The user's connections to a robot's built-in controller come out through one panel at the rear of its housing. Datum: panel's middle x = 0, lower edge z = 0; mm.

- Housing: recess 137 x 89 with corners of 6 mm radius, M4 threads at x ±62.5, z 5.5, 44 and 82.5. The opening behind it spans x ±57, z 11 to 77.
- D-sub, 62 poles: screws 63.5 apart, shell 55 wide. D-sub, 9 poles: screws 25 apart, shell 17 wide.
- Two Ethernet couplers M20, one round socket M16, air unions two M14 and one M12. Their lock nuts measure 23, 19, 17 and 14 across flats.
- One M4 screw for a protective earth lug, with bare metal contact.
- Plugs are pulled by hand; indoors, visible.
- 1,000 a year.

This is a flat piece with many different openings, so I laser cut it from 1.9 mm DC01. Steel stays stiff when a plug is pulled. It is tumbled to take the burr off, then painted, except round the earth screw.

The panel is 136 x 88 mm, which leaves 0.5 mm all round in its recess. Six 4.5 mm holes match the housing's threads.

Both D-subs go side by side in the top row at z 67, since together they nearly fill the opening's width. The round connectors share the space below. The Ethernet couplers stand 30 mm apart; their nuts are 26.6 mm across corners, so they can still turn. The air unions are grouped at one side, and the earth screw sits below the Ethernet couplers.

The part in FreeCAD (millimetres):

```python
"""Upper panel, seen from inside the housing: its outer face lies on z = 0.

The datum's z runs along y here, and counts from the robot's foot: the panel's lower edge lies at y = 281.
"""

import FreeCAD as App
import Part
from FreeCAD import Vector


def mirrored(points):
    """The points and their images across x = 0."""
    return [(side * x, y) for x, y in points for side in (1, -1)]


def shifted(points, x, y):
    return [(u + x, v + y) for u, v in points]


PANEL_LAP = 11
UPPER_PANEL = (68, 281, 369)
SHEET = 1.9
CLEAR = {3: 3.4, 4: 4.5, 5: 5.5, 6: 6.6, 8: 9}
IO_AT, SERIAL_AT, ETHERNET_AT = (-17, 348), (39, 348), [(-41, 322), (-11, 322)]  # x and height, where the panel's lower edge is at 281
USER_AT, UPPER_AIR6, UPPER_AIR4, UPPER_EARTH = (17, 327), [(44, 327), (44, 303)], (20, 303), (-26, 299)
DSUB = {"io": (63.5, 55), "serial": (25, 17)}  # IEC 60807-3 screw spacing and shell width: sizes C and E


def panel_screws(size):
    half, low, high = size
    return mirrored([(half - PANEL_LAP / 2, z) for z in (low + PANEL_LAP / 2, (low + high) / 2, high - PANEL_LAP / 2)])


def slab(points, radius):
    """A plate of the sheet's thickness through corners (x, y), all rounded."""
    corners = [Vector(x, y, 0) for x, y in points]
    plate = Part.Face(Part.makePolygon(corners + corners[:1])).extrude(Vector(0, 0, SHEET))
    upright = [e for e in plate.Edges if e.BoundBox.ZLength > SHEET / 2]
    return plate.makeFillet(radius, upright)


def panel(half, y0, y1, radius):
    """A rectangle centred on x = 0."""
    return slab([(-half, y0), (half, y0), (half, y1), (-half, y1)], radius)


def round_holes(points, d):
    return [Part.makeCylinder(d / 2, SHEET, Vector(x, y, 0)) for x, y in points]


def dsub_screws(name, at):
    return shifted(mirrored([(DSUB[name][0] / 2, 0)]), *at)


def dsub_shell(name, at):
    half = DSUB[name][1] / 2
    corners = [(half - 0.7, -4.8), (half + 0.8, 4.8), (-half - 0.8, 4.8), (-half + 0.7, -4.8)]
    return slab(shifted(corners, *at), 2)


def upper_panel_cuts():
    dsubs = (("io", IO_AT), ("serial", SERIAL_AT))
    shells = [dsub_shell(*d) for d in dsubs]
    return [*round_holes([*panel_screws(UPPER_PANEL), UPPER_EARTH], CLEAR[4]), *shells, *round_holes([p for d in dsubs for p in dsub_screws(*d)], 3.2),
            *round_holes(ETHERNET_AT, 20.2), *round_holes([USER_AT], 16.2), *round_holes(UPPER_AIR6, 14.2), *round_holes([UPPER_AIR4], 12.2)]


sheet = panel(*UPPER_PANEL, 5.5)
cuts = upper_panel_cuts()

result = sheet.cut(cuts)
Part.show(result)
```
